A vacuum gripper hangs from a robot's wrist by this part, which spans from an adapter above to the gripper's 8 mm aluminium lid below. The adapter is a 120 mm square plate with a plug 111.6 mm square and 14 mm deep under it, and the plug has two M6 threads in each flank, 33 mm either way from the middle and 7 mm below the plate. An ejector 48 mm high stands on the lid and should stay below the adapter, a hose clip with an M6 screw needs a place on one side, and the joint carries 50 kg and up to 230 N·m of twist; 1,500 a year.

Stock square tube already has the shape that the plug wants. At 120 mm outside with 4 mm walls it is 112 mm inside, which leaves 0.2 mm of play a side and a rim for the adapter's plate to rest on. A solid block or a casting would add weight that comes off the carton's allowance.

A closed tube is also strong in twist: the shear stress is only 230 N·m / (2 × 116² mm² × 4 mm) = 2 MPa.

Sawn to 62 mm, it keeps the adapter 14 mm above the ejector. Eight 6.6 mm holes match the plug's threads, and one M6 thread for the hose clip is cut right through the wall, 40 mm above the lid.

It is 6061 like the lid, so it can be TIG-welded all round its foot. The two are anodised together afterwards.

The model, in FreeCAD:

```python
"""Gripper column."""

import math
import FreeCAD as App
import Part
from FreeCAD import Vector

CLEARANCE = {3: 3.4, 4: 4.5, 5: 5.5, 6: 6.6, 8: 9, 10: 11, 12: 13.5, 16: 17.5, 20: 22}


def polar(r, angle):
    return r * math.cos(math.radians(angle)), r * math.sin(math.radians(angle))


CLIP_BOLT = 6
COLUMN_SIZE, COLUMN_WALL, COLUMN_HEIGHT, COLUMN_PLAY = 120, 4, 62, 0.2
ADAPTER_PLUG_HEIGHT = 14  # it stands in the column
COLUMN_BOLTS, COLUMN_BOLT_SPOTS = 6, (33, -33)  # two in each side: with them the gripper comes off whole


def side_hole(d, angle, u, z):
    """A hole through the wall on the side facing angle, u along from its middle."""
    outward = Vector(*polar(1, angle), 0)
    along = Vector(*polar(1, angle + 90), 0)
    start = outward * (COLUMN_SIZE / 2) + along * u + Vector(0, 0, z)
    return Part.makeCylinder(d / 2, COLUMN_WALL + COLUMN_PLAY, start, -outward)


inside = COLUMN_SIZE - 2 * COLUMN_WALL
outer = Part.makeBox(COLUMN_SIZE, COLUMN_SIZE, COLUMN_HEIGHT, Vector(-COLUMN_SIZE / 2, -COLUMN_SIZE / 2, 0))
inner = Part.makeBox(inside, inside, COLUMN_HEIGHT, Vector(-inside / 2, -inside / 2, 0))
part = outer.cut(inner)

# column screws
for a in range(0, 360, 90):
    for u in COLUMN_BOLT_SPOTS:
        part = part.cut(side_hole(CLEARANCE[COLUMN_BOLTS], a, u, COLUMN_HEIGHT - ADAPTER_PLUG_HEIGHT / 2))

# clip screw
part = part.cut(side_hole(CLIP_BOLT, 180, 0, 40))

result = part
Part.show(result)
```
